- Ground rail of a spraying drone's landing gear, one on each side.
- Datum: the rail's middle.
- Two clamps join it to the legs. They are centred 70 mm either side of the middle, 44 mm long, and bored for a 20 mm round.
- A rubber shoe pushes onto each end: bore 19.7 mm, 48 mm deep, with a closed end. The aircraft stands on the shoes only.
- Worst load: the full 35 kg comes down on the outer end of one shoe.
- It needs enough length fore and aft to stand on rough ground; up to 600 mm is free.
- Wet grass, mud, chemicals.
- 600 a year.

Clamps and shoes both want a plain 20 mm round, so this is stock tube sawn to length, with no holes to weaken it or let mud in. At 496 mm, the shoes stand well outside the legs.

The load case is 35 × 9.81 = 343 N at a shoe's end, about 156 mm beyond the clamp's face, or 53.5 N·m. A 1 mm wall gives 270 mm³, hence 198 MPa. Aluminium 6061-T6 yields near 275 MPa, so the rail stands the aircraft's weight on one corner, but a landing above about 1.4 times that will bend it. I accept this: it is a cheap straight tube that comes off with its clamps, and a thicker wall would be carried on every flight.

Anodising protects the outside. The shoes close both ends.

The part in CadQuery (millimetres):

```python
"""Skid. It runs along +X from one end at the origin, so the rail's middle is at x = 248."""

import cadquery as cq

LEG_D = 20
LEG_WALL = 1
SKID_L = 496

result = (
    cq.Workplane("YZ")
    .circle(LEG_D / 2)
    .circle(LEG_D / 2 - LEG_WALL)
    .extrude(SKID_L)
)
```
